Design the seat for the hatch lid of a sea buoy's battery and electronics room. It sits inside a round stainless wall of 453.9 mm bore and also carries the mast that stands on the lid.

The lid is 444 mm across. It has twelve holes for M8 screws on a 422 mm circle, the first at 15 degrees, and two for 6 mm dowels on the same circle, at 0 and 150 degrees. The screws reach 11.5 mm below the seat. A 373 mm disc on the lid's underside hangs 1 mm lower than its rim. An O-ring of 388 mm bore and 5 mm cord seals the joint. Equipment on a 360 mm round tray must pass through the opening. Seas wash over the lid, and drain holes in the wall have their sills 5 mm below the seat. Twenty a year.

The ring is 316, like the wall it is welded into. It is plasma-cut and turned to 453.6 mm outside. Seat, groove, bore and holes are machined after welding, which would otherwise pull the seal face out of flat.

The 376 mm bore leaves 8 mm round the tray and clears the lid's lower disc. The groove is 3.9 mm deep, so the 5 mm cord is squeezed by 22%. Outside the seat the ring steps down by 5 mm to a gutter level with the drain sills, so water runs off instead of standing at the joint.

The screws lie outside the seal, on the wet side. Their holes must therefore be blind: 13.5 mm of thread and 15.5 mm of drilling in an 18 mm ring leave a 2.5 mm floor. The dowels' uneven spacing lets the lid on one way only.

CAD program (CadQuery, mm):

```python
"""Collar ring."""

from math import cos, radians, sin
import cadquery as cq

RING_D, RING_BORE, RING_H, RING_LEAD_IN, GUTTER_R, GUTTER_DEPTH = 453.6, 376, 18, 1, 219.5, 5
LID_BOLT_R, LID_BOLTS, LID_THREAD, LID_DRILLED = 211, 12, 13.5, 15.5  # the holes lie outside the seal, and their flat floors keep the room below shut
DOWEL_SEAT = 5.98
DOWEL_DEPTH = 11
DOWEL_TURNS = (0, 150)
SEAL_BORE = 388
GROOVE_W = 6.8
GROOVE_DEPTH = 3.9

DOWELS = [(LID_BOLT_R * cos(radians(turn)), LID_BOLT_R * sin(radians(turn))) for turn in DOWEL_TURNS]

bore, r = RING_BORE / 2, RING_D / 2
ring = (
    cq.Workplane("XZ")
    .polyline([(bore, -RING_H), (r, -RING_H), (r, -GUTTER_DEPTH), (GUTTER_R, -GUTTER_DEPTH), (GUTTER_R, 0), (bore + RING_LEAD_IN, 0), (bore, -RING_LEAD_IN)])
    .close()
    .revolve(360, (0, 0), (0, 1))
    .copyWorkplane(cq.Workplane("XY"))
    .circle(SEAL_BORE / 2 + GROOVE_W)
    .circle(SEAL_BORE / 2)
    .cutBlind(-GROOVE_DEPTH)
    .polarArray(LID_BOLT_R, 15, 360, LID_BOLTS)
    .cboreHole(2 * 3.4, 2 * 4, LID_THREAD, LID_DRILLED)
    .pushPoints(DOWELS)
    .hole(DOWEL_SEAT, DOWEL_DEPTH)
)

result = ring
```
